Datum: the tilt axis, and the outer face of two posts (depth 0, outward positive). Sizes in mm.

- Carries a positioner's hand-tilt gearbox on the posts, and is the fixed ring of its planetary stage.
- Posts: M10 threads 60 either side, 102 and 172 below the axis.
- Planets: four, 25 teeth, module 2, 20°, on a Ø84 circle round a 17-tooth sun, at depth 2.5 to 14.5.
- Planet carrier: a Ø140 rim turns at depth 0.5 to 2.
- Gearbox spacer: its flat face closes the stage 0.5 beyond the planets. It has seven M8 threads on Ø162 at -40, 40, 65, 90, 115, 140 and 220° from horizontal, and two 6 mm dowels 52 either side, 67 below.
- Power inlet: needs a Ø27 opening 141 below the axis; M6 screws 25 either side, 180 below.
- Torque: 740 N m tilting, 1,130 at a stop.
- 300 a year.

One plate can be both bracket and ring gear: planets and clearances fill exactly 15 mm. The ring needs 17 + 2 × 25 = 67 teeth, broached through the plate. Their tips are shortened to 0.75 module to clear the planets' roots.

The blank is laser-cut from 42CrMo4 bought at 30 HRC. That is hard enough for the internal teeth, and no later quench can distort them. A recess of Ø141 × 2.5 mm clears the carrier's rim, and bevelled tooth ends help the planets in.

At 160 mm wide, 9.5 mm of steel remains beside the recess. The four post holes are 12 mm for M10 screws, so the plate can centre itself on the gears before tightening. Each screw then holds 740/(4 × 0.0695) = 2.7 kN by friction, and 4.1 kN at a stop, which is about all that an M10 can hold this way. Bore and dowel holes are cut in one set-up, which keeps the gearbox concentric with the ring.

CAD program (FreeCAD, mm):

```python
"""Gearbox plate."""

import math
import FreeCAD as App
import Part
from FreeCAD import Vector

CLEAR = {4: 4.5, 5: 5.5, 6: 6.6, 8: 9, 10: 11}
LEAD_IN = 0.5
PLATE_T, PLATE_W, PLATE_LOW = 15, 160, -200
PLATE_SCREW_Y, PLATE_SCREW_Z = 60, (-172, -102)
PLATE_HOLE = 12  # lets the plate find its place on its gears before it is tightened
GEAR_PLATE_TOP = 108
SOCKET_Z, SOCKET_WINDOW = -141, 27  # the window lets the lead's plug through
SOCKET_SCREW_X, SOCKET_SCREW_Y = 25, -39
SPACER_DOWEL_D = 6
SPACER_DOWEL_Y = 52
SPACER_DOWEL_Z = -67
TILT_BOLT_CIRCLE, TILT_BOLT_ANGLES = 162, (-40, 40, 65, 90, 115, 140, 220)
TILT_MODULE = 2
SUN_TEETH = 17
PLANET_TEETH = 25
TILT_BACKLASH = 0.1
ANNULUS_TEETH = SUN_TEETH + 2 * PLANET_TEETH
ANNULUS_TIP = 0.75  # modules: short tips clear the planets' roots
ANNULUS_BORE = TILT_MODULE * (ANNULUS_TEETH - 2 * ANNULUS_TIP)
STAGE_GAP = 0.5
TOOTH_LEAD_IN = 0.8
CARRIER_SKIRT_D = 140
CARRIER_SKIRT_T = 1.5
CARRIER_RECESS_D, CARRIER_RECESS = CARRIER_SKIRT_D + 2 * STAGE_GAP, CARRIER_SKIRT_T + 2 * STAGE_GAP
STAGE_DOWEL_PLAY = 0.03


def polar(r, angle):
    return Vector(r * math.cos(math.radians(angle)), r * math.sin(math.radians(angle)), 0)


def gear_outline(teeth, module, backlash, addendum, dedendum):
    """Involute teeth of 20 degrees, the first one on +x."""
    pitch_r = module * teeth / 2
    base_r, tip_r, root_r = pitch_r * math.cos(math.radians(20)), pitch_r + addendum * module, pitch_r - dedendum * module

    def half(r):
        involute = lambda a: math.tan(a) - a
        return math.degrees((math.pi * module / 2 - backlash) / (2 * pitch_r) + involute(math.radians(20)) - involute(math.acos(min(base_r / r, 1))))

    radii = [root_r, (root_r + tip_r) / 2, tip_r]
    step, foot = 360 / teeth, half(root_r)
    edges = []
    for k in range(teeth):
        at = 360 * k / teeth
        rising = [polar(r, at - half(r)) for r in radii]
        falling = [polar(r, at + half(r)) for r in reversed(radii)]
        edges += [
            Part.Arc(*rising).toShape(),
            Part.Arc(rising[-1], polar(tip_r, at), falling[0]).toShape(),
            Part.Arc(*falling).toShape(),
            Part.Arc(falling[-1], polar(root_r, at + step / 2), polar(root_r, at + step - foot)).toShape(),
        ]
    return Part.Face(Part.Wire(edges))


PLATE_SCREWS = [Vector(side * PLATE_SCREW_Y, z, 0) for side in (-1, 1) for z in PLATE_SCREW_Z]
TILT_BOLTS = [polar(TILT_BOLT_CIRCLE / 2, a) for a in TILT_BOLT_ANGLES]
SPACER_DOWELS = [Vector(side * SPACER_DOWEL_Y, SPACER_DOWEL_Z, 0) for side in (-1, 1)]
SPACER_DOWEL_HOLE = SPACER_DOWEL_D + STAGE_DOWEL_PLAY
SOCKET_TAPS = [Vector(side * SOCKET_SCREW_X, SOCKET_Z + SOCKET_SCREW_Y, 0) for side in (-1, 1)]


def annulus_opening():
    """The ring gear's bore with its tooth gaps."""
    return gear_outline(ANNULUS_TEETH, TILT_MODULE, -TILT_BACKLASH, 1.25, ANNULUS_TIP)


plate = Part.makeBox(PLATE_W, GEAR_PLATE_TOP - PLATE_LOW, PLATE_T, Vector(-PLATE_W / 2, PLATE_LOW, 0))
corners = [e for e in plate.Edges if e.BoundBox.ZLength > PLATE_T / 2]
plate = plate.makeFillet(3, corners)
plate = plate.cut(annulus_opening().extrude(Vector(0, 0, PLATE_T)))

recess, bore, mouth = CARRIER_RECESS_D / 2, ANNULUS_BORE / 2, CARRIER_RECESS + TOOTH_LEAD_IN
plate = plate.cut(Part.makeCone(recess + LEAD_IN, recess, LEAD_IN))
plate = plate.cut(Part.makeCylinder(recess, CARRIER_RECESS - LEAD_IN, Vector(0, 0, LEAD_IN)))
plate = plate.cut(Part.makeCone(bore + TOOTH_LEAD_IN, bore - 1, mouth + 1 - CARRIER_RECESS, Vector(0, 0, CARRIER_RECESS)))

holes = []
for diameter, places in (
    (SOCKET_WINDOW, [Vector(0, SOCKET_Z, 0)]),
    (SPACER_DOWEL_HOLE, SPACER_DOWELS),
    (6, SOCKET_TAPS),
    (PLATE_HOLE, PLATE_SCREWS),
    (CLEAR[8], TILT_BOLTS),
):
    holes += [Part.makeCylinder(diameter / 2, PLATE_T, place) for place in places]
plate = plate.cut(holes)

result = plate
Part.show(result)
```
